Ten cables and tubes enter a robot's outer arm through a conduit, and this part ties the conduit's end fitting to a steel bracket under the cover. Taking the bracket's upper face as datum, the sheet is 3 mm thick with a Ø40.5 hole, and a 5 mm thick M40 × 1.5 nut is tightened from below; the cover's outer face lies 3 mm above the datum, with a window 53 mm wide, and the fitting has an M40 × 1.5 male thread 12 mm long under a Ø50 collar. A rubber grommet, 30.8 mm across and 8 mm long, must grip inside from 4 mm below the datum to 4 mm above it, plugs 22 mm across must pass, and a hand may pull sideways with 100 N at 78 mm above the datum; 500 a year, indoors.

The same M40 × 1.5 thread serves at both ends: male below for the panel nut, female above for the fitting. The piece is round throughout, so it is turned from 6061 bar and painted.

The stud is 11 mm long: 3 mm of sheet, 5 mm of nut and 3 mm to spare. Above the sheet the body is Ø47. That gives a shoulder to clamp on, 3.5 mm of wall outside the female thread, and 3 mm of air on each side in the cover's window.

The body is 28 mm high. From the top come 13.5 mm of thread, one pitch more than the fitting's 12 mm, and 4.5 mm of run-out; below that a Ø30 bore goes right through. It squeezes the grommet by 0.8 mm and passes the plugs. Both its ends are chamfered, so that no edge cuts a cable.

Strength is no issue: 100 N at 78 mm is 7.8 N m, about 2 MPa at the stud's thread root.

The part in build123d (millimetres):

```python
"""Conduit socket. From its seat on the bracket."""

import math
from build123d import *

LEAD_IN = 0.5
SWIVEL_BORE = 30
FITTING_THREAD, FITTING_PITCH, FITTING_THREAD_LENGTH, FITTING_RUNOUT = 40, 1.5, 12, 6  # M40 x 1.5
SOCKET_BOSS, SOCKET_HEIGHT = 47, 28
SOCKET_STUD = 11


def half_section(points, radii=()):
    """The sketch for a revolve about z, through (diameter, height); radii: (index, radius) of the corners that are rounded."""
    corners = [(d / 2, z) for d, z in points]
    with BuildSketch(Plane.XZ) as section:
        with BuildLine():
            Polyline(*corners, close=True)
        make_face()
        for index, radius in radii:
            fillet(section.vertices().sort_by_distance((*corners[index], 0))[0], radius)
    return section.sketch


def turned_section(points, breaks=(), size=LEAD_IN):
    """The same for a turned piece; breaks: the indices of the corners that are chamfered."""
    out = []
    for k, (d, z) in enumerate(points):
        if k not in breaks:
            out.append((d, z))
            continue
        for other_d, other_z in (points[k - 1], points[(k + 1) % len(points)]):
            part = size / math.hypot((other_d - d) / 2, other_z - z)
            out.append((d + (other_d - d) * part, z + (other_z - z) * part))
    return half_section(out)


def fitting_thread(top, bottom):
    """The bore of a piece that takes a conduit fitting, from its mouth down."""
    core, end = FITTING_THREAD - 1.6, top - FITTING_THREAD_LENGTH - FITTING_PITCH
    floor = top - FITTING_THREAD_LENGTH - FITTING_RUNOUT
    return [(FITTING_THREAD, top), (FITTING_THREAD, end), (core, end), (core, floor), (SWIVEL_BORE, floor), (SWIVEL_BORE, bottom)]


outside = [(FITTING_THREAD, -SOCKET_STUD), (FITTING_THREAD, 0), (SOCKET_BOSS, 0), (SOCKET_BOSS, SOCKET_HEIGHT)]
with BuildPart() as socket:
    revolve(turned_section([*outside, *fitting_thread(SOCKET_HEIGHT, -SOCKET_STUD)], (0, 2, 3, 4, 8, 9)), Axis.Z)

result = socket.part
```
